A rotating link joins a robot's roll reducer to its forearm, with cables coiled inside.

Datum: the reducer's output face, z toward the forearm; mm.

- Reducer output: 62 outside diameter, behind z 0; sixteen M3 on 54; a 3 mm diamond pin, 10 long, is to stand half in the reducer, with its collar, 4.5 across and 1 thick, sunk in the link's face.
- Lip seal: its hardened sleeve, for a 68 seat, covers z -5 to 5. The lip comes on from the reducer's side.
- A fixed ring with a 70 bore surrounds z 1.5 to 11.
- A fixed cable sleeve with a 23.8 journal lies on the axis at z 0.5 to 6; its keeper has two screws on 38.
- Beyond z 6 the cables swing out to R29.5.
- Forearm face at z 52: 66 bore, 6 deep; twelve M4 on 77; 4 mm pin on the same circle.
- Loads: 56 Nm peak in roll; bending about 40 Nm at rest and 130 Nm at the elbow drive's peak.
- 200 a year; coolant.

Two neighbours fix the tube between them. The cables need R29.5 inside, so the bore is 61 mm, and the fixed ring has a 70 mm hole, so the outside is 69 mm. That leaves a 4 mm wall and 0.5 mm of running gap all round.

Every important surface is round and on one axis, so I turn the piece from 6061-T6. A 6 mm floor takes the sixteen reducer screws, with a 24 mm hole in which the neck turns on the cable sleeve. Behind it a skirt reaches 7.5 mm over the reducer's output. This gives the 10 mm seal sleeve its full seat without making the link longer. A 30° cone at the skirt's end lets the lip climb on undamaged, and the step to 69 mm stops the sleeve.

At the other end an 85 mm flange, 5 mm thick, takes the forearm's screws. A 5 mm spigot centres the joint, and pins at both ends fix the angle.

The model, in build123d:

```python
"""Neck."""

import math
from functools import cache
from typing import NamedTuple
from build123d import *

FOREARM = 400  # axis 3 to the wrist centre
WIDE_FIT = 0.12  # comes off the spigots that enter milled seats
TIGHT = 0.02  # press fits of dowels and bearings
LEAD = 0.5  # lead-in chamfer
PIN_SEAT = (2, 1.1)
SEAL_LEAD = (2.5, 30)  # lead-in for the outer lip seals: depth, angle
ZERO_PIN = (3, 4)  # diameter and depth of the holes on both sides of each joint; a two-pin gauge sets the axis by them, in the pose as drawn
PITCH = {3: 0.5, 4: 0.7, 5: 0.8, 6: 1, 8: 1.25}
CLEAR = {3: 3.4, 4: 4.5, 5: 5.5, 6: 6.6, 8: 9}
HEAD = {3: 5.5, 4: 7, 5: 8.5, 6: 10, 8: 13}
DRILL_POINT, JIG_POINT = 140, 118


class Reducer(NamedTuple):
    """A strain wave unit. Lengths run from its output face toward its input."""
    flange: float
    seat: tuple  # the flange's two faces
    output: float
    cup: float  # the flexspline's diameter
    bolts: tuple  # through the flange: circle, count, thread
    taps: tuple  # in the output: circle, count, thread
    dowels: tuple  # in the output: circle, count, diameter, length
    body: float = 0  # cup type: the housing round the output bearing
    boss: tuple = ()  # the centring spigot on the input side: diameter, end
    shaft: tuple = ()  # input shaft: diameter, bore, end


HOLLOW_17 = Reducer(80, (14, 33), 62, 44, (74, 12, 3), (54, 16, 3), (54, 1, 3, 10), boss=(45, 40), shaft=(25, 19, 57))
CUP_17 = Reducer(79, (21, 28), 48, 44, (71, 8, 3), (27, 8, 4), (41, 2, 4, 12), body=63, boss=(36, 31), shaft=(8, 0, 47))  # a short unit made to order: the catalogue's circles, with screws one size down
CENTRES_5 = 121.5
OUTPUT_4_X = -167
NECK_SEAL, NECK_TRACK = (68, 80, 7), 10
OVAL_R, OVAL_SPAN = 49.5, 105
OVAL_SCREW_R, OVAL_SCREW_IN = 44.5, 13.5
CHEEK_IN, CHEEK_FLOOR, CHEEK_OUT = 49, 54, 65
FORK_END, TUBE_D = 181, 85
NECK_D, NECK_BORE, NECK_PILOT, NECK_FLANGE, NECK_FLOOR, NECK_BOLTS = 69, 61, 66, 5, 6, 77
WRIST_BEARING = (50, 65, 7)
MOTOR_PLATE_SLOTS = [(x, y) for x in (-13, 3) for y in (-29, 29)]
FORK_SADDLE = (116, -15, 28)  # its boss stands clear of the driver's way to the screws of reducer 4
SLEEVE_JOURNAL = 24
KEEPER = (46, 7)
NECK_LENGTH = FOREARM + OUTPUT_4_X - FORK_END
OVAL_SCREWS = [(-OVAL_SCREW_R, 0), (OVAL_SPAN + OVAL_SCREW_R, 0), *[(x, side * OVAL_SCREW_R) for x in (OVAL_SCREW_IN, OVAL_SPAN - OVAL_SCREW_IN) for side in (-1, 1)]]


def polar(r, angle):
    return r * math.cos(math.radians(angle)), r * math.sin(math.radians(angle))


def circle_of(d, count, first=0):
    return [polar(d / 2, first + 360 * k / count) for k in range(count)]


def level(z):
    return Plane.XY.offset(z)


def side(y):
    """The side view's plane at y: x to the right, y up, its normal toward the viewer."""
    return Plane.XZ.offset(-y)


def polygon(points):
    """The face within (x, y) points; a third number rounds that corner."""
    face = Face(Wire.make_polygon([(*p[:2], 0) for p in points]))
    for x, y, radius in (p for p in points if len(p) > 2):
        face = face.fillet_2d(radius, [face.vertices().sort_by_distance((x, y, 0))[0]])
    return face


def spin(profile, plane=Plane.XY, mode=Mode.ADD):
    """Revolves (r, z) points about the plane's normal."""
    revolve(plane * (Plane.XZ * polygon(profile)), Axis(plane.origin, plane.z_dir), mode=mode)


def stepped(*steps):
    """A turned contour as (r, z) points: steps of (diameter, from, to), in rising order."""
    return [point for d, start, end in steps for point in ((d / 2, start), (d / 2, end))]


def broken(profile, size=LEAD):
    """The closed profile with a chamfer on each square outside corner that has room for one."""
    area = sum(a[0] * b[1] - b[0] * a[1] for a, b in zip(profile, [*profile[1:], profile[0]]))
    points = []
    for before, here, after in zip([profile[-1], *profile], profile, [*profile[1:], profile[0]]):
        back, on = Vector(before) - Vector(here), Vector(after) - Vector(here)
        if here[0] > 0 and abs(back.dot(on)) < 1e-6 and on.cross(back).Z * area > 0 and min(back.length, on.length) > 2.5 * size:
            points += [tuple(Vector(here) + v.normalized() * size)[:2] for v in (back, on)]
        else:
            points.append(here)
    return points


def seal_lead(d, end, way):
    """The cone over which a seal's lip climbs from the end of a spigot, that way, onto its track."""
    depth, angle = SEAL_LEAD
    return [(d / 2 - depth * math.tan(math.radians(angle)), end), (d / 2, end + way * depth)]


class Holes(NamedTuple):
    """Like holes at points of a plane, drilled against its normal."""
    plane: Plane
    points: list
    d: float
    depth: float
    kind: str = "drill"  # or "tap", "ream"
    through: bool = True
    counterbore: tuple = ()  # diameter, depth
    jig: bool = False  # reamed in a jig, right down to the drill's point

    @property
    def core(self):
        return {"drill": self.d, "tap": self.d - PITCH.get(self.d, 0), "ream": round(self.d) - 0.2}[self.kind]

    @property
    def run_out(self):
        """How far the tools go past a through hole."""
        return 2 * PITCH[self.d] + 0.1 if self.kind == "tap" else 0.5

    @property
    def drilled(self):
        """How deep the drill's full diameter goes."""
        return self.depth + (0 if self.through or self.jig else {"drill": 0, "tap": 2 * PITCH.get(self.d, 0), "ream": 1}[self.kind])

    def places(self, lift=0):
        return [self.plane.location * Pos(x, y, lift) for x, y in self.points]


def tapped(plane, points, thread, depth, through=False):
    return Holes(plane, points, thread, depth, "tap", through)


def clearance(plane, points, thread, depth, sunk=0):
    return Holes(plane, points, CLEAR[thread], depth, counterbore=(HEAD[thread] + 0.5, sunk) if sunk else ())


def pin_seats(plane, points, d, depth, through=True):
    return Holes(plane, points, d - TIGHT, depth, "ream", through, (d + PIN_SEAT[0], PIN_SEAT[1]))


def drill(*sets):
    """Cuts the holes; threads stand at their major diameter."""
    for holes in sets:
        r, core = holes.d / 2, holes.core / 2
        wide, sunk = holes.counterbore or (0, 0)
        points = [(0, 0.6), (wide / 2, 0.6), (wide / 2, -sunk), (r, -sunk)] if sunk else [(0, 0.6), (r, 0.6)]
        points.append((r, -holes.depth))
        if not holes.through and core < r:
            points += [(core, -depth) for depth in sorted({holes.depth, holes.drilled})]
        points.append((0, -holes.drilled - (0 if holes.through else core / math.tan(math.radians((JIG_POINT if holes.jig else DRILL_POINT) / 2)))))
        tool = Solid.revolve(Plane.XZ * polygon(points), 360, Axis.Z)
        add([tool.moved(at) for at in holes.places()], mode=Mode.SUBTRACT)


def facing(origin, normal, x_dir=(1, 0, 0)):
    return Plane(origin, x_dir, normal)


def under(z):
    """The plane at z seen from below; its y runs the other way."""
    return facing((0, 0, z), (0, 0, -1))


def behind(y):
    """The plane at y seen from the far side; its own y runs down."""
    return facing((0, y, 0), (0, 1, 0))


def bolt_points(pattern, first=0):
    return circle_of(*pattern[:2], first)


def dowel_points(reducer):
    """In a reducer's output; the first lies midway between two screws."""
    return circle_of(*reducer.dowels[:2], 180 / reducer.taps[1])


def sleeve_screws(flange):
    return circle_of(flange - 8, 2, 90)


def zero_hole(origin, normal, r):
    """One of a joint's two gauge holes, at r from the origin along the normal."""
    return Holes(Plane(origin, z_dir=normal).offset(r), [(0, 0)], *ZERO_PIN, "ream", False, jig=True)


FORK_END_PLANE = facing((FORK_END, 0, 0), (1, 0, 0), (0, 0, 1))
PLATE_5_PLANE = facing((CENTRES_5, -CHEEK_FLOOR, 0), (0, -1, 0))
FAR_FLOOR = CHEEK_IN + 2 + WRIST_BEARING[2]
FORK_HOLES = {
    "near cover": tapped(side(-CHEEK_OUT), OVAL_SCREWS, 4, 9),
    "far cover": tapped(behind(CHEEK_OUT), OVAL_SCREWS, 4, 9),
    "reducer": tapped(side(-CHEEK_FLOOR), bolt_points(CUP_17.bolts, 22.5), 3, CHEEK_FLOOR - CHEEK_IN, True),
    "motor plate": tapped(PLATE_5_PLANE, MOTOR_PLATE_SLOTS, 4, 8.5),
    "saddle": tapped(facing(FORK_SADDLE, (0, 1, 0)), [(0, 0)], 4, 9),
    "neck": tapped(FORK_END_PLANE, circle_of(NECK_BOLTS, 12, 15), 4, 10.5),
    "dowel": Holes(FORK_END_PLANE, [(NECK_BOLTS / 2, 0)], 4 - TIGHT, 8, "ream", False),
    "zero 4": zero_hole((FORK_END - 7, 0, 0), (0, 1, 0), TUBE_D / 2),
    "zero 5": zero_hole((0, (CHEEK_IN + FAR_FLOOR) / 2, 0), (0, 0, 1), OVAL_R + 0.3),
}


def turned(section, *holes):
    with BuildPart() as piece:
        spin(section)
        drill(*holes)
    return piece.part


NECK_LIP, NECK_SKIRT = 5, NECK_TRACK / 2 + SEAL_LEAD[0]
NECK = broken([*seal_lead(NECK_SEAL[0], -NECK_SKIRT, 1), (NECK_SEAL[0] / 2, NECK_TRACK / 2),
               *stepped((NECK_D, NECK_TRACK / 2, NECK_LENGTH - NECK_FLANGE), (TUBE_D, NECK_LENGTH - NECK_FLANGE, NECK_LENGTH), (NECK_PILOT - WIDE_FIT, NECK_LENGTH, NECK_LENGTH + NECK_LIP)),
               *stepped((HOLLOW_17.output, -NECK_SKIRT, 0), (SLEEVE_JOURNAL, 0, NECK_FLOOR), (NECK_BORE, NECK_FLOOR, NECK_LENGTH + NECK_LIP))[::-1]])
NECK_SCREWS = FORK_HOLES["neck"].points
NECK_HOLES = {
    "reducer": clearance(under(0), bolt_points(HOLLOW_17.taps), 3, NECK_FLOOR),
    "reducer dowel": pin_seats(under(0), dowel_points(HOLLOW_17), HOLLOW_17.dowels[2], NECK_FLOOR),
    "keeper": tapped(under(0), sleeve_screws(KEEPER[0]), 3, NECK_FLOOR, True),
    "fork": clearance(level(NECK_LENGTH), NECK_SCREWS, 4, NECK_FLANGE),
    "fork dowel": Holes(level(NECK_LENGTH), FORK_HOLES["dowel"].points, 4, NECK_FLANGE, "ream"),
}


@cache
def make_neck():
    return turned(NECK, *NECK_HOLES.values())


result = make_neck()
```
